Where a drone's leg meets its skid we want a clamp that opens, so that either tube can be replaced. Make it from two pieces, and if you can, make them the same piece: that would be 24,000 a year from one tool.

Both tubes are 20 mm outside diameter and meet at a right angle, axes in one plane. With zero at the crossing of the axes, the skid runs straight through and the leg ends 10.5 mm short of zero. A foam foot starts 69 mm along the skid, and the ground is 22 mm below its axis. Use 2.9 × 13 mm thread-forming screws, our standard for plastic.

A hard landing sends 227 N down the leg. The joint drags through mud and stubble.

One piece can serve as both halves if its screw holes swap sides when it is turned over about the leg's axis. So the two holes on one side are 2.3 mm pilots that take the thread, and the two opposite are 3.4 mm clearance holes with recesses for the heads. Two screws then enter from each face.

The half is moulded in glass-filled nylon, opening on the split plane, with no slides. It covers 22 mm of skid each way, well short of the foam, and reaches 44 mm up the leg. The wall is 3 mm round the skid, so it stays 9 mm off the ground.

Each half stops 0.5 mm short of the split plane. The 1 mm gap lets the screws squeeze the tubes before the halves can touch.

Two screws sit in the corners between the tubes, close to both. If a landing makes the leg slip, it meets the skid after 0.5 mm.

The model, in CadQuery:

```python
"""Skid tee half."""

import math
import cadquery as cq

CLEAR_3 = 3.4
PILOT_3 = 2.3
SPLIT_GAP = 0.5  # each half of a clamp stands so far off the split
GEAR_D = 20
TEE_D, TEE_RUN, TEE_BRANCH, TEE_BOSS = 26, 22, 44, 8


def tan(degrees):
    return math.tan(math.radians(degrees))


def post(x, y, top, foot, d, draft):
    """A drafted boss or core pin that is d across at its free end, top."""
    height = abs(top - foot)
    way = cq.Vector(0, 0, 1 if foot > top else -1)
    return cq.Workplane(
        obj=cq.Solid.makeCone(d / 2, d / 2 + height * tan(draft), height, cq.Vector(x, y, top), way)
    )


def run_rod(d, reach):
    """A round bar along x, out to reach on both sides."""
    return cq.Workplane("YZ").workplane(offset=-reach).circle(d / 2).extrude(2 * reach)


def branch_rod(d, reach):
    """A round bar along y, from the run's axis out to reach."""
    return cq.Workplane("XZ").circle(d / 2).extrude(-reach)


def tee_screws():
    """The run lies along x; the branch along y."""
    offset = GEAR_D / 2 + 3.6
    return [(offset, offset), (-offset, offset), (offset, TEE_BRANCH - 6), (-offset, TEE_BRANCH - 6)]


def tee_half(pilots):
    """One half of a split tee. Pilots: which of its four screw holes take the thread."""
    top = TEE_D / 2
    run_block = cq.Workplane("XY").rect(2 * TEE_RUN, 40).extrude(top + 1, taper=1.5)
    branch_block = (
        cq.Workplane("XY").center(0, TEE_BRANCH / 2).rect(40, TEE_BRANCH).extrude(top + 1, taper=1.5)
    )
    half = run_rod(TEE_D, TEE_RUN + 1).intersect(run_block)
    half = half.union(branch_rod(TEE_D - 0.6, TEE_BRANCH + 1).intersect(branch_block))
    for (x, y), pilot in zip(tee_screws(), pilots):
        half = half.union(post(x, y, TEE_BOSS if pilot else TEE_BOSS / 2, 0, 7.4, 1))

    below_split = cq.Workplane("XY").workplane(offset=-1).rect(200, 200).extrude(1 + SPLIT_GAP)
    half = half.cut(below_split)
    half = half.cut(run_rod(GEAR_D, TEE_RUN + 2)).cut(branch_rod(GEAR_D, TEE_BRANCH + 2))

    for (x, y), pilot in zip(tee_screws(), pilots):
        hole = (
            cq.Workplane("XY", origin=(x, y, -1))
            .circle((PILOT_3 if pilot else CLEAR_3) / 2)
            .extrude(top + 1)
        )
        half = half.cut(hole)
        if not pilot:
            half = half.cut(post(x, y, TEE_BOSS / 2, top, 6, 1))
    return half


result = tee_half((True, False, True, False))
```
